A cable chain lying on its side runs along a robot's moving beam and needs a support near each beam end to keep it from sagging or swinging out. Measured from the beam's middle plane and down from its underside, the chain fills 144 to 174 mm across and 2 to 42 mm down; the beam's edge is at 122 mm, with an 8 mm wall above the underside there. The bar that pulls the chain, 137 to 143 mm across, comes from above, reaches 40 mm down and must pass right through the support, while a carriage passes inside 76 mm. The load is a few kilograms of chain and lines, sliding at up to 2.5 m/s; two per robot make 300 a year.

Because the pulling bar comes from above, the support has to be a tray with an open top. I laser-cut it from 3 mm steel sheet, bend it three times and paint it; it is 150 mm long.

A flange lies flat under the beam, from 95 mm outward, so the carriage passes 19 mm away. Two M5 screws, 100 mm apart, hold it in the beam's 8 mm wall. The sheet then drops just outside the beam's edge. Its outer face is at 129.5 mm, which leaves the bar 7.5 mm.

The tray's floor is 42 mm down, right under the chain and 2 mm below the bar's tip. The outer lip stands 2.5 mm beyond the chain and rises 11 mm above its top, so the chain cannot climb out when the beam brakes. All bends have a 3 mm inside radius, equal to the sheet's thickness.

The model, in build123d:

```python
"""Chain guide. x is measured from the beam's middle plane, y from the guide's own middle, and z upward; the beam's underside lies at z = -215."""

import math
from dataclasses import dataclass
from build123d import *

PITCH = {4: 0.7, 5: 0.8, 6: 1, 8: 1.25, 10: 1.5, 12: 1.75, 16: 2, 20: 2.5}
CLEARANCE = {4: 4.5, 5: 5.5, 6: 6.6, 8: 9, 10: 11, 12: 13.5, 16: 17.5}
COUNTERBORE = {4: 8, 5: 10, 6: 11, 8: 15, 10: 18, 12: 20, 16: 26}
DRILL_POINT = 0.3  # of the diameter, at 118 degrees
X, Y, Z = Vector(1, 0, 0), Vector(0, 1, 0), Vector(0, 0, 1)


def rounded(corners):
    """A face through corners (u, v) or (u, v, radius)."""
    corners = [c for k, c in enumerate(corners) if math.dist(c[:2], corners[k - 1][:2]) > 1e-6]
    points, bends = [Vector(*c[:2]) for c in corners], []
    for k, (p, c) in enumerate(zip(points, corners)):
        a, b = (points[k - 1] - p).normalized(), (points[(k + 1) % len(points)] - p).normalized()
        r, half = c[2] if len(c) > 2 else 0, math.radians(a.get_angle(b)) / 2
        bends.append((p + a * (r / math.tan(half)), p + (a + b).normalized() * (r / math.sin(half) - r), p + b * (r / math.tan(half))) if r else (p,))
    return joined(bends)


def joined(bends):
    edges = []
    for bend, after in zip(bends, bends[1:] + bends[:1]):
        edges += [Edge.make_three_point_arc(*bend)] if len(bend) == 3 else []
        edges += [Edge.make_line(bend[-1], after[0])] if (bend[-1] - after[0]).length > 1e-6 else []
    face = Face(Wire(edges))
    return face if face.normal_at().Z > 0 else joined([bend[::-1] for bend in bends[::-1]])


def chamfered(profile):
    """Corners (r, z) of a half section whose corners (r, z, chamfer) are broken."""
    out = []
    for k, (r, z, *c) in enumerate(profile):
        for other in (profile[k - 1], profile[(k + 1) % len(profile)]) if c else ((r, z),):
            step = c[0] / math.dist(other[:2], (r, z)) if c else 0
            out.append((r + (other[0] - r) * step, z + (other[1] - z) * step))
    return out


def half_section(profile):
    return Plane.XZ * rounded(chamfered(profile))


def facing(point, way):
    """The place whose z axis points along way."""
    return Plane(point, x_dir=Y if abs(Vector(way).X) > 0.9 else X, z_dir=way).location


def turned(profile, point=(0, 0, 0), way=Z):
    return facing(point, way) * Solid.revolve(half_section(profile), 360, Axis.Z)


def spots(axis, level, points):
    """Points (u, v) on the plane across x, y or z at that level."""
    return tuple(Vector({"x": (level, u, v), "y": (u, level, v), "z": (u, v, level)}[axis]) for u, v in points)


def grid(us, vs):
    return [(u, v) for u in us for v in vs]


@dataclass(frozen=True)
class Holes:
    """Equal holes whose mouths look along way. kind: drill, tap or ream; sink: diameter and depth of a counterbore."""
    points: tuple
    way: Vector
    d: float
    depth: float
    kind: str = "drill"
    through: bool = True
    sink: tuple = ()
    fine: float = 0

    @property
    def pitch(self):
        return self.fine or PITCH[self.d]

    @property
    def pilot(self):
        """Diameter and depth that are drilled."""
        if self.kind == "drill":
            return self.d, self.depth
        d, spare = (round(self.d - self.pitch + 0.001, 1), 3 * self.pitch) if self.kind == "tap" else (round(self.d - 0.15, 2), 2)
        return d, self.depth + spare * (not self.through)

    def solids(self):
        (d, depth), r = self.pilot, self.d / 2
        d = self.d if self.kind == "ream" else d
        top = [(0, 1), (self.sink[0] / 2, 1), (self.sink[0] / 2, -self.sink[1]), (r, -self.sink[1])] if self.sink else [(0, 1), (r, 1)]
        step = [(r, -self.depth), (d / 2, -self.depth)] * (self.kind == "tap")
        end = [(r, -depth - 1), (0, -depth - 1)] if self.through else [*step, (d / 2, -depth), (0, -depth - DRILL_POINT * d)]
        return [turned(top + end, p, self.way) for p in self.points]

    def seats(self, lift=0):
        """Where the heads of screws bear: on the counterbore's floor, or lift above the mouth."""
        return [facing(p + self.way * (lift - (self.sink[1] if self.sink else 0)), self.way) for p in self.points]

    def threads(self):
        return [{"male": False, "d": self.d, "pitch": self.pitch, "from": tuple(p), "to": tuple(p - self.way * self.depth)} for p in self.points]


def clear(points, way, m, depth, sunk=0):
    return Holes(points, way, CLEARANCE[m], depth, sink=(COUNTERBORE[m], sunk) if sunk else ())


def machine(*cuts):
    """Takes the cuts out of the part that is being built."""
    for cut in cuts:
        add(cut.solids(), mode=Mode.SUBTRACT)


SHEET = 3
BEAM_SOLE = -215
GUIDE_HALF = 75
GUIDE_SCREW_X = 107
CHAIN_X = 33
CHAIN_R = 141
CHAIN_Z = (-257, -217)
GUIDE_BEND, CHAIN_BED = 3, CHAIN_Z[0] - SHEET / 2
GUIDE_PATH = [(GUIDE_SCREW_X - 12, BEAM_SOLE - SHEET / 2), (128, BEAM_SOLE - SHEET / 2), (128, CHAIN_BED), (CHAIN_X + CHAIN_R + 4, CHAIN_BED), (CHAIN_X + CHAIN_R + 4, -206)]  # the sheet's middle

(x0, z0), (x1, _), (_, z1), (x2, _), (_, z2) = GUIDE_PATH
t, small, large = SHEET / 2, GUIDE_BEND, GUIDE_BEND + SHEET
section = [(x0, z0 + t), (x1 + t, z0 + t, large), (x1 + t, z1 + t, small), (x2 - t, z1 + t, small), (x2 - t, z2), (x2 + t, z2), (x2 + t, z1 - t, large), (x1 - t, z1 - t, large), (x1 - t, z0 - t, small), (x0, z0 - t)]
with BuildPart() as guide:
    extrude(Plane.XZ * rounded(section), amount=GUIDE_HALF, both=True)
    machine(clear(spots("z", BEAM_SOLE, grid((GUIDE_SCREW_X,), (-50, 50))), Z, 5, SHEET))

result = guide.part
```
